- Centre of a posed figure's forearm. The forearm turns on a long M8 bolt that runs up through this piece into the elbow part.
- Datum: centre of the turning face at its top. Distances run down from there; y points backward.
- The bolt lies on the centre line and pulls with 1,290 N. Its washer, bearing, springs and head take 15 mm below the piece.
- The wrist block's top is 161 mm down. A spanner must get in between.
- A 6 mm filler on each side makes up the 30 mm between the forearm's side plates. Two 6 mm pins cross them all, 22 mm down at y = ±24.
- The side plates' edges taper from y = ±44 at the top to ±22 at 179 mm down.
- A removable rear cover is held by two magnets, 6 × 6 mm, 40 and 86 mm down, square to the sloping edge. Their partners on the cover enter 3 mm.
- Two a year.

Between the fillers 30 - 2 × 6 = 18 mm remains, so the core is routed from birch plywood and faced to 17.95. The 8.4 mm bore runs through its full length in the middle of the thickness, with 4.8 mm of wood each side. It is drilled in a jig.

I make the piece 100 mm long. Bolt head and springs then end about 115 mm down, and 46 mm stay free above the wrist for the spanner. The edges follow the side plates' taper, from 88 mm across at the top to about 63 at the foot, so that the covers lie flat on them.

The rear edge has two 6.1 mm holes, 9.2 deep and square to the slope. Each takes its magnet and the 3 mm of the cover's magnet that enters as a peg, so the cover is located as well as held. They end well short of the bolt's bore. They are no deeper because the two magnets fill only 6 + 3 = 9 mm, and 0.2 is for glue. In a hole 12 deep, a magnet that is pushed to the bottom would stay 3 mm short of the cover's and lose most of its pull. Two 6.1 mm holes take the cross pins.

The model, in CadQuery:

```python
"""Forearm core, drawn from the side: x points backward (the brief's y), y up, and z across the thickness.

The origin is on the elbow's bolt, 102 mm above the turning face from which the brief measures.
"""

import cadquery as cq


def both(half):
    """A symmetric outline from the corners on and to the right of its axis, listed upward."""
    return half + [(-u, v) for u, v in reversed(half) if u]


def edge_at(a, b, v):
    """The point at height v on the edge from a to b."""
    return a[0] + (b[0] - a[0]) * (v - a[1]) / (b[1] - a[1]), v


DISC = 12
CORE = 18
PLAY = 0.05  # between the layers of a stack, and between two stacks that mesh: a glue line, or the play that the bolt closes
LEAD_IN = 0.6
DOWEL_HOLE = 6.1
BORE = {4: 4.3, 5: 5.3, 6: 6.4, 8: 8.4, 10: 10.5}  # pivot holes by bolt size: ISO 273, fine
MAGNET_H = 6
MAGNET_HOLE = 6.1
MAGNET_DEPTH = 1.5 * MAGNET_H + 0.2  # for the magnet, the half of the cover's that enters as a peg, and glue
FOREARM = 281
CUFF_FOOT = -90
FOREARM_TOP = CUFF_FOOT - DISC
FOREARM_BULGE = (44, FOREARM_TOP)
WRIST_R = 21
FOREARM_WRIST = (WRIST_R + 1, -FOREARM)
FOREARM_FACE = cq.Plane(
    origin=(*FOREARM_WRIST, CORE / 2),
    xDir=(0, 0, 1),
    normal=(FOREARM_BULGE[1] - FOREARM_WRIST[1], FOREARM_WRIST[0] - FOREARM_BULGE[0], 0),
)
FOREARM_BLOCK_FOOT, FOREARM_DOWELS = -202, [(-24, -124), (24, -124)]
HATCH_MAGNETS = [(0, -94), (0, -140)]  # the rear cover is pegged and held by magnets; with it off, a spanner reaches the turn bolt under the block
FOREARM_BLOCK = both([edge_at(FOREARM_WRIST, FOREARM_BULGE, FOREARM_BLOCK_FOOT), FOREARM_BULGE])


# A plate that is faced to size on both sides, with led-in dowel holes
part = (
    cq.Workplane("XY", origin=(0, 0, PLAY / 2))
    .polyline(FOREARM_BLOCK)
    .close()
    .extrude(CORE - PLAY)
    .faces(">Z")
    .workplane(origin=(0, 0, 0))
    .pushPoints(FOREARM_DOWELS)
    .hole(DOWEL_HOLE)
    .faces("|Z")
    .edges("%CIRCLE")
    .chamfer(LEAD_IN)
)

# Edge holes in the middle of the thickness: the bolt's bore, then the magnets' pockets
part = (
    part.faces(">Y")
    .workplane(origin=(0, FOREARM_TOP, CORE / 2))
    .hole(BORE[8])
    .copyWorkplane(cq.Workplane(FOREARM_FACE))
    .pushPoints(HATCH_MAGNETS)
    .hole(MAGNET_HOLE, MAGNET_DEPTH)
)

result = part
```
